Lamps on a circuit board are to make the top of a toy quadcopter glow, and 940 nm infrared echoes must pass level through the same piece to a sensor inside. It shows through a 35 mm round hole in a cover plate, which has a seat facing down at z 38 in a 37 mm bore, and below it the frame's top at z 34 supports only what lies more than 17 mm from the centre. The sensor's head reaches z 42.8 at up to 9.2 mm from the centre, the whole toy may be 50 mm high, and this piece lands first when the 65 g aircraft drops 1 m upside down. All heights are from the floor; 150,000 a year.

Landing upside down puts the whole 0.64 J on this piece, so it is polycarbonate, injection moulded in a translucent lime that spreads the lamps' light. How much infrared the tint passes has to be measured.

The wall is 1 mm throughout, and the outside is 34.4 mm across at the plate, which leaves about 0.3 mm all round in the hole. From there the side leans in by 1° up to the shoulder, so that it leaves the mould. A shallow crown reaches z 49.5, just within the 50 mm, and clears the sensor's head by 4.8 mm. It needs that room: it gives about 1 mm for every 120 N, so 0.64 J bends it some 3 mm, and a crown at z 45, only 0.3 mm over the head, would be driven onto it. Whether a hard landing bends it by the whole 4.8 mm has to be tested.

A 1 mm flange, 36.6 mm across, lies under the plate's seat. Four legs, 1.6 mm thick, stand on the frame and hold the flange up against that seat, so a blow on top goes straight into the frame. The mould parts under the flange, where the gate scar is hidden.

CAD program (build123d, mm):

```python
"""Dome."""

from functools import cache
from math import acos, cos, degrees, radians, sin
from build123d import *

DRAFT = 1
PC_WALL = 1.0
RIM_TOP = 34
DOME_R, DOME_EDGE_R, DOME_SHOULDER, DOME_TOP = 17.1, 2.4, 44.7, 49.5  # 4.8 over the sensor's head, as a fall bends the crown some 3
DOME_FLANGE_R, DOME_FLANGE_TOP, DOME_LEG_D, DOME_LEGS = 18.3, 38, 1.6, (25, 115, 205, 295)


def polar(radius, angle):
    return radius * cos(radians(angle)), radius * sin(radians(angle))


def drafted(sketch, start, end, draft=DRAFT, mode=Mode.ADD):
    """Extrudes a plan sketch from one height to another, narrowing as it goes."""
    neutral = Plane((0, 0, start), z_dir=(0, 0, end - start))
    solids = [Solid.extrude(Pos(0, 0, start) * face, (0, 0, end - start)) for face in sketch.faces()]
    add([solid.draft(solid.faces().sort_by(Axis.Z)[1:-1], neutral, draft) for solid in solids], mode=mode)


def discs(d, *points):
    with BuildSketch() as sketch:
        with Locations(*(points or [(0, 0)])):
            Circle(d / 2)
    return sketch.sketch


@cache
def make_dome():
    bottom, rise = DOME_FLANGE_TOP - PC_WALL, DOME_TOP - DOME_SHOULDER
    inner = DOME_R - DOME_EDGE_R
    crown_r = (inner**2 + rise**2 - DOME_EDGE_R**2) / (2 * (rise - DOME_EDGE_R))
    blend = degrees(acos(inner / (crown_r - DOME_EDGE_R)))
    with BuildSketch(Plane.XZ) as section:
        with BuildLine():
            for wall in (0, PC_WALL):
                CenterArc((inner, DOME_SHOULDER), DOME_EDGE_R - wall, 0, blend)
                CenterArc((0, DOME_TOP - crown_r), crown_r - wall, blend, 90 - blend)
            Line((0, DOME_TOP), (0, DOME_TOP - PC_WALL))
            Polyline((DOME_R, DOME_SHOULDER), (DOME_R + 0.12, DOME_FLANGE_TOP), (DOME_FLANGE_R, DOME_FLANGE_TOP), (DOME_FLANGE_R, bottom),
                     (DOME_R - PC_WALL + 0.14, bottom), (DOME_R - PC_WALL, DOME_SHOULDER))
        make_face()
    with BuildPart() as dome:
        revolve(section.sketch, Axis.Z)
        drafted(discs(DOME_LEG_D, *[polar(DOME_FLANGE_R - DOME_LEG_D / 2 - 0.05, angle) for angle in DOME_LEGS]), bottom, RIM_TOP)
    return dome.part


result = make_dome()
```
